The moving end of an energy chain must be tied to a carriage that it runs beside. Set y = 0 on the carriage's centreline and z = 0 on its top. The plate is 25 mm thick steel, takes threads, and ends at y = -425 where you may fix to it. The chain's end bracket stands on your part, centred at y = -704, and has two M4 threads 20 mm apart along the travel, 11 mm deep, open downward. On the way out you pass under the lip of a fixed cover: at y = -410 its lower edge is 27 mm above the carriage. With the chain fully out, it weighs on your part with 40 N and twists it with about 26 Nm. Sixty a year, indoors.

The only way out is the 27 mm slot under the cover's lip, so the arm is a flat strip lying on the carriage. It is laser-cut from 6 mm S235, 100 mm wide and 410 mm long, with no bends, and zinc plated.

Four M8 screws hold it, at y = -360 and -405, 60 mm apart across the strip. Their heads end 14 mm above the carriage, 13 mm under the lip.

From the plate's edge to the chain is 279 mm. 40 N there bends the strip by 0.8 mm, at 40 × 279 / 600 = 19 MPa. The twist adds 3 × 26,000 / (100 × 6²) = 22 MPa of shear. Two 4.5 mm holes at y = -704 take the chain's M4 screws from below; they are drilled after cutting.

The model, in CadQuery:

```python
"""Chain arm."""

import cadquery as cq


def grid(xs, ys):
    return [(x, y) for x in xs for y in ys]


def both(*values):
    return [side * v for v in values for side in (-1, 1)]


def shifted(points, dx, dy):
    return [(x + dx, y + dy) for x, y in points]


CLEAR = {3: 3.4, 4: 4.5, 5: 5.5, 6: 6.6, 8: 9, 10: 11, 12: 13.5, 16: 17.5}
CHAIN_END_HOLES = grid(both(10), [0])
CHAIN_Y = -704
CHAIN_ARM_W = 100
CHAIN_ARM_Y = (-750, -340)
CHAIN_ARM_T = 6
CHAIN_ARM_HOLES = grid(both(30), (-360, -405))


def make_chain_arm():
    return (
        cq.Workplane("XY")
        .center(0, sum(CHAIN_ARM_Y) / 2)
        .rect(CHAIN_ARM_W, CHAIN_ARM_Y[1] - CHAIN_ARM_Y[0])
        .extrude(CHAIN_ARM_T)
        .edges("|Z")
        .fillet(8)
        .faces(">Z")
        .workplane(origin=(0, 0, CHAIN_ARM_T))
        .pushPoints(CHAIN_ARM_HOLES)
        .hole(CLEAR[8])
        .faces(">Z")
        .workplane(origin=(0, 0, CHAIN_ARM_T))
        .pushPoints(shifted(CHAIN_END_HOLES, 0, CHAIN_Y))
        .hole(CLEAR[4])
    )


result = make_chain_arm()
```
